Two taper roller bearings, 20 × 42 × 15, carry a wheel shaft back to back. I need the part that sets the distance between their inner rings, and with it the preload.

The shaft is 20.01 mm there. The facing ends of the inner rings are flat from 21.2 mm to about 25.4 mm diameter and stand 4 mm apart, give or take the bearings' tolerances. A housing rib with a 36 mm bore surrounds the gap. A wheel screw presses the whole stack together with 22 kN.

The preload must come out at 0.02 mm for every pair, though bearings and housing vary. The part turns with the shaft in grease. One per wheel unit, 300 units a year.

No fixed length can give 0.02 mm of preload on every pair, because the bearings vary by more than that. The ring is therefore made to suit its own pair, at a nominal 4 mm. Its length is measured with the outer rings pressed in, the inner rings pressed on the shaft and the stack clamped with 22 kN round a 5 mm gauge ring: it is the gauge ring's length, less the end play found, less 0.02 mm. Inner rings gauged loose would mislead, for their 0.01 mm press on the shaft alone adds about 0.03 mm of preload. The ring is turned from tube 0.1 mm over the measured length, and its faces are ground down to it.

The 20.1 mm bore slides over the 20.01 mm journal without disturbing it. The outside is 26 mm: it covers the flat of the inner rings and stays 5 mm clear of the housing rib all round.

All 22 kN pass through this ring. With 0.3 mm edge breaks, it touches the bearings from 21.2 to 25.4 mm, or 154 mm², at about 143 MPa. Free-cutting steel 11SMnPb30 takes that without hardening and turns cleanly.

The model, in FreeCAD:

```python
"""Bearing spacer."""

import FreeCAD as App
import Part
from FreeCAD import Vector

BREAK = 0.3  # edge chamfer
BEARING_SPACER = (20.1, 26, 4)  # between the inner rings, ground to suit each pair for 0.02 of preload as pressed and clamped


def make_ring(bore, outside, width, edge=0):
    ring = Part.makeCylinder(outside / 2, width).cut(Part.makeCylinder(bore / 2, width))
    if edge:
        rims = [e for e in ring.Edges if isinstance(e.Curve, Part.Circle)]
        ring = ring.makeChamfer(edge, rims)
    return ring


result = make_ring(*BEARING_SPACER, BREAK)
Part.show(result)
```
